The beam tops a crawler's scissor lift, carries the camera head at its front and houses a 62 × 160 mm circuit board. The rear pivot's axis is the datum. Level with it, two sliders 12 mm in diameter travel from 302 to 370 mm ahead, and the pivot turns in two 12 mm sleeves. An 8 mm rod runs straight across from slider to slider, and another from sleeve to sleeve. The lift's inner arms fold alongside from 47.5 mm off the middle and rise up to 10 mm above the pins. The head's socket bolts to a face 385 mm ahead, with M4 screws 37 mm to each side, 17 and 34 mm up. The head's wires pass through this face 24 mm up, and the seal round them needs it flat for 12 mm to each side, from 13 mm below the pins to 37 mm above. A rear camera with an M20 thread looks out 40 mm behind, 25 mm up, and a 12 mm cable socket enters from below, 35 mm ahead and 25 mm to the right. The inside holds gas at 0.8 bar, 1 bar at most, under water. A hand may press on the top with 200 N. 120 a year.

One piece has to be a gas-tight box and a guide for the lift. I mill it from a single block of 6061-T6, since welds or joints would be places to leak, and anodise it.

The room is 83 × 396 mm and 31 deep, open at the top for wiring. Its rim is 104 mm wide, which gives place for a seal groove with the cover's screws outside it. Below 27 mm the box narrows to 91 mm so that the arms fold in under the rim, with 17 mm to spare above them; the side walls there are 4 mm.

The floor is 3 mm. As a long clamped plate at 1 bar it sees 0.5 × 0.1 × 83² / 3² = 38 MPa.

Under the floor hang two slotted rails at the front and two pivot lugs at the rear, all 10 mm thick. The middle between them is cut away for the rods and for weight, all but a 6 mm wall at the front that the head's seal lies on. The slots are 12.2 mm high and run past the sliders' travel by 1 mm at the front and about 20 at the rear. Four bosses hold the board 5 mm off the floor.

The underside has no screw holes, neither at the rails' rear ends nor in the rear wall. Nothing is fastened there, and the 6 mm counterbore of an M3 screw set 2.7 mm from the side would break out through it by 0.3 mm.

The model, in build123d:

```python
"""Beam. Origin midway between its sides, level with the pins and 210 mm ahead of the rear pivot's axis; +x is left, +y back, +z up."""

from build123d import *

UP = (0, 0, 1)
DOWN = (0, 0, -1)
LEFT = (1, 0, 0)
BACK = (0, 1, 0)
AHEAD = (0, -1, 0)
SIDES = (-1, 1)  # right, left
PITCH = {2: 0.4, 2.5: 0.45, 3: 0.5, 4: 0.7, 5: 0.8, 6: 1, 8: 1.25}  # ISO 261 coarse
GROOVE = {1: (1.4, 0.75), 1.5: (2.1, 1.15), 2: (2.7, 1.55)}  # O-ring cord: width and depth of its groove
BOSS_D = 8
LIFT_Y = 205
LOWER_LEG, UPPER_LEG = (163, 108), (168, 78)  # run and rise from pin to pin
CROSS_Y = LIFT_Y - LOWER_LEG[0]
BEAM_PIVOT_Y = CROSS_Y + UPPER_LEG[0]
ROLLER_D = 12
SLOT_W = 12.2
RAIL_T = 10
BEAM_W, BEAM_WAIST, BEAM_FRONT, BEAM_REAR, BEAM_POST = 104, 91, -175, 250, 14
BEAM_SKIRT, BEAM_BOTTOM, BEAM_LEDGE, BEAM_TOP = -15, 7, 27, 41
BEAM_SLOT, BEAM_SLOT_R, BRACKET_END, LUG_START, BEAM_APRON = (-161, -71), 3.2, -51, 196, 6
SEAM_Z, SEAM_W, SEAM_DEPTH = 13.5, 1.2, 0.4  # round the slide brackets
BEAM_ROOM, BEAM_ROOM_Y, BEAM_FLOOR = (83, 396, 6), 38, 3
BEAM_SEAL = (BEAM_ROOM[0] + 4.6, BEAM_ROOM[1] + 4.6, BEAM_ROOM[2] + 2.3)
COVER_SCREWS = [(side * 48, y) for side in SIDES for y in (-167, *range(-113, 206, 106))]
COVER_SCREWS += [(side * 20, 244) for side in SIDES]
BEAM_BOARD_Y = -45
BEAM_BOARD_Z = 15
BEAM_BOARD_HOLES = (52, 150)
REAR_CAMERA_Z, BEAM_PLUG_AT, BEAM_WAY_Z = 25, (-25, 175), 24
ROLL_Z = -4.5  # from the beam's pins
SOCKET_SCREWS = [(side * 37, z) for side in SIDES for z in (21.5, 38.5)]


def facing(point, out, x_dir=None):
    """The place at a point whose z points along out."""
    return Plane(point, x_dir=x_dir, z_dir=out).location


def at(points, out):
    return Locations(*[facing(point, out) for point in points])


def grid_of(width, length, y=0):
    return [(side * width / 2, y + end * length / 2) for side in SIDES for end in SIDES]


def tap_holes(points, out, size, engaged):
    """Blind threads for screws that go in by engaged."""
    with at(points, out):
        Hole(size / 2, engaged + 1.6 * PITCH[size])
        Hole((size - PITCH[size]) / 2, engaged + 3.2 * PITCH[size])


def plain_holes(points, out, d, depth):
    with at(points, out):
        Hole(d / 2, depth)


def seats(points, out, d, depth, lead=0.4):
    """Bores with a lead-in."""
    with at(points, out):
        Hole(d / 2, depth)
        Cone(d / 2, d / 2 + lead, lead, align=(Align.CENTER, Align.CENTER, Align.MAX), mode=Mode.SUBTRACT)


def pocket(plane, shape, depth):
    """A pocket of (width, length, corner radius), sunk into the face that the plane lies on."""
    with BuildSketch(plane) as outline:
        RectangleRounded(*shape)
    extrude(outline.sketch, -depth, mode=Mode.SUBTRACT)


def seal_groove(plane, loop, cord=1.5):
    """A face groove along a loop of (width, length, corner radius), or for the O-ring of that bore."""
    width, depth = GROOVE[cord]
    with BuildSketch(plane) as groove:
        if isinstance(loop, tuple):
            RectangleRounded(loop[0] + width, loop[1] + width, loop[2] + width / 2)
            RectangleRounded(loop[0] - width, loop[1] - width, loop[2] - width / 2, mode=Mode.SUBTRACT)
        else:
            Circle((loop + cord + width) / 2)
            Circle((loop + cord - width) / 2, mode=Mode.SUBTRACT)
    extrude(groove.sketch, -depth, mode=Mode.SUBTRACT)


def level(z, x=0, y=0, out=UP):
    return Plane((x, y, z), x_dir=LEFT, z_dir=out)


def flank(x, y=0, z=0, out=LEFT):
    """A plane along the robot; seen from its left the sketch has y to the right and z up."""
    return Plane((x, y, z), x_dir=BACK, z_dir=out)


def span(x0, x1, y0, y1):
    """A rectangle between its edges, in the sketch at hand."""
    with Locations(((x0 + x1) / 2, (y0 + y1) / 2)):
        Rectangle(abs(x1 - x0), abs(y1 - y0))


waist, rail = BEAM_WAIST / 2, BEAM_WAIST / 2 - RAIL_T
post, apron = BEAM_REAR - BEAM_POST, BEAM_FRONT + BEAM_APRON
with BuildPart() as beam:
    with BuildSketch(level(BEAM_SKIRT)):
        span(-BEAM_W / 2, BEAM_W / 2, BEAM_FRONT, BEAM_REAR)
    extrude(amount=BEAM_TOP - BEAM_SKIRT)
    for side in SIDES:  # the inner arms fold in under the ledge
        pocket(level(BEAM_SKIRT, side * (waist + 10), post - 220, DOWN), (20, 440, 5.5), BEAM_LEDGE - BEAM_SKIRT)
    with BuildSketch(level(BEAM_SKIRT)):  # leaves the slide brackets, the pivot lugs and both end walls
        span(-rail, rail, apron, post)
        fillet(vertices(), 4.2)
        span(-BEAM_W, BEAM_W, BRACKET_END, LUG_START)
    extrude(amount=BEAM_BOTTOM - BEAM_SKIRT, mode=Mode.SUBTRACT)
    for side in SIDES:
        pocket(flank(side * waist, sum(BEAM_SLOT) / 2, out=(side, 0, 0)), (BEAM_SLOT[1] - BEAM_SLOT[0] + SLOT_W, SLOT_W, BEAM_SLOT_R), RAIL_T + 5)
        seats([(side * waist, BEAM_PIVOT_Y, 0)], (side, 0, 0), ROLLER_D, RAIL_T)
        with BuildSketch(flank(side * waist)):
            span(BEAM_FRONT, BRACKET_END + SEAM_W, SEAM_Z - SEAM_W, SEAM_Z)
            span(BRACKET_END, BRACKET_END + SEAM_W, BEAM_BOTTOM, SEAM_Z)
        extrude(amount=-side * SEAM_DEPTH, mode=Mode.SUBTRACT)
    pocket(level(BEAM_TOP, y=BEAM_ROOM_Y), BEAM_ROOM, BEAM_TOP - BEAM_BOTTOM - BEAM_FLOOR)
    seal_groove(level(BEAM_TOP, y=BEAM_ROOM_Y), BEAM_SEAL, 2)
    with BuildSketch(level(BEAM_BOTTOM + BEAM_FLOOR)):
        with Locations(*grid_of(*BEAM_BOARD_HOLES, BEAM_BOARD_Y)):
            Circle(BOSS_D / 2)
    extrude(amount=BEAM_BOARD_Z - BEAM_BOTTOM - BEAM_FLOOR)
    tap_holes([(x, y, BEAM_BOARD_Z) for x, y in grid_of(*BEAM_BOARD_HOLES, BEAM_BOARD_Y)], UP, 3, 4.4)
    tap_holes([(x, y, BEAM_TOP) for x, y in COVER_SCREWS], UP, 3, 5.5)
    tap_holes([(x, BEAM_FRONT, ROLL_Z + z) for x, z in SOCKET_SCREWS], AHEAD, 4, 8)
    plain_holes([(0, BEAM_FRONT, BEAM_WAY_Z)], AHEAD, 14, 16)
    plain_holes([(0, BEAM_REAR, REAR_CAMERA_Z)], BACK, 20, BEAM_POST + 1)  # M20 x 1.5
    plain_holes([(*BEAM_PLUG_AT, BEAM_BOTTOM)], DOWN, 12.2, BEAM_FLOOR)

result = beam.part
```
